The last pinion of a servo's gear train drives the output gear and is the most heavily loaded small gear in it.

- It turns on a fixed, hardened 2.0 mm pin, in 8.8 mm of length between thrust faces.
- Output gear: 33 teeth, module 0.5, 25° pressure angle, profile shift −0.1, 5.4 wide, 11.0 mm away. Its lower face is level with this gear's lower end. Ratio 3:1.
- A wheel 2.8 mm wide, which brings in up to 0.59 N m, must be fixed on the upper end, at least 0.3 mm above the output gear.
- Tooth force at the output gear: 202 N at stall. With the wheel's load, the pin sees about 290 N.
- Up to 230 rpm, reversing, greased.
- Yearly need: 60,000.

202 N on 5.4 mm of face at module 0.5 is 75 MPa, and about 270 at the root of an 11-tooth pinion. That is close to what brass bar yields at, and these teeth meet three times as often as the output gear's. Phosphor bronze is stronger and also runs well on a steel pin: 290 / (2 × 8.6) is 17 MPa.

The pinion is turned from bar, reamed, and hobbed right through at one setting. It is 8.6 long, which leaves 0.1 of float at each end. The top 2.8 mm of its teeth are turned down from 6.6 to 5.9. They enter a matching toothed hole in the wheel, so the flanks carry the torque, and the shoulder sets the wheel 0.4 above the output gear.

The bore is 2.035, to keep running play after the wheel is pressed on. Its lower mouth is bevelled 0.3 to find the pin. Between bore and tooth roots 1.16 mm of metal remains.

CAD program (CadQuery, mm):

```python
"""Pinion C, drawn upside down: z = 0 is its upper end, which the wheel is pressed on."""

from math import acos, cos, pi, radians, sin, tan
import cadquery as cq

LEAD_IN = 0.3

LAST_SHIFT = 0.1
CLOSE_BACKLASH = 0.01
MODULE = 0.5
TEETH = 11
PRESSURE = radians(25)
WHEEL_C_W = 2.8
OUTPUT_W = 5.4
SPIGOT_C_D = 5.9
BORE_C_D = 2.035
GEAR_BEVEL = 0.1
SPIGOT_BEVEL = 0.2
FACE_GAP = 0.4
PINION_C_L = OUTPUT_W + FACE_GAP + WHEEL_C_W

pitch_d = MODULE * TEETH
tip_d = pitch_d + 2 * MODULE * (LAST_SHIFT + 1)
root_d = pitch_d + 2 * MODULE * (LAST_SHIFT - 1.25)
base_d = pitch_d * cos(PRESSURE)


def half_section(*corners):
    """The half section through (diameter, height) corners, to be revolved about Z."""
    return cq.Workplane("XZ").polyline([(d / 2, z) for d, z in corners]).close()


def flank_angle(r):
    """Half the angle, in radians, that an involute tooth spans at radius r."""
    thickness = MODULE * (pi / 2 + 2 * LAST_SHIFT * tan(PRESSURE)) - CLOSE_BACKLASH
    there = acos(min(base_d / 2 / r, 1))
    return thickness / pitch_d + (tan(PRESSURE) - PRESSURE) - (tan(there) - there)


def toothed(tip_d):
    """The gear's outline, with a tooth on +X."""
    root, start, tip = root_d / 2, base_d / 2, tip_d / 2
    middle = (start + tip) / 2
    step = 2 * pi / TEETH

    def point(k, r, side):
        angle = k * step + side * flank_angle(r)
        return r * cos(angle), r * sin(angle)

    outline = cq.Workplane("XY").moveTo(*point(0, root, -1))
    for k in range(TEETH):
        outline = (
            outline.lineTo(*point(k, start, -1))
            .threePointArc(point(k, middle, -1), point(k, tip, -1))
            .threePointArc(point(k, tip, 0), point(k, tip, 1))
            .threePointArc(point(k, middle, 1), point(k, start, 1))
            .lineTo(*point(k, root, 1))
            .threePointArc(point(k + 0.5, root, 0), point(k + 1, root, -1))
        )
    return outline.close()


length = PINION_C_L
spigot_d = SPIGOT_C_D
spigot_l = WHEEL_C_W
bore_d = BORE_C_D

b = GEAR_BEVEL
blank = half_section(
    (bore_d, 0),
    (spigot_d - 2 * SPIGOT_BEVEL, 0),
    (spigot_d, SPIGOT_BEVEL),
    (spigot_d, spigot_l),
    (tip_d, spigot_l),
    (tip_d, length - b),
    (tip_d - 2 * b, length),
    (bore_d + 2 * LEAD_IN, length),
    (bore_d, length - LEAD_IN),
).revolve(360, (0, 0), (0, 1))

# The teeth stand a little proud of the blank, which gives them their tips
result = blank.intersect(toothed(tip_d + 0.04).extrude(length))
```
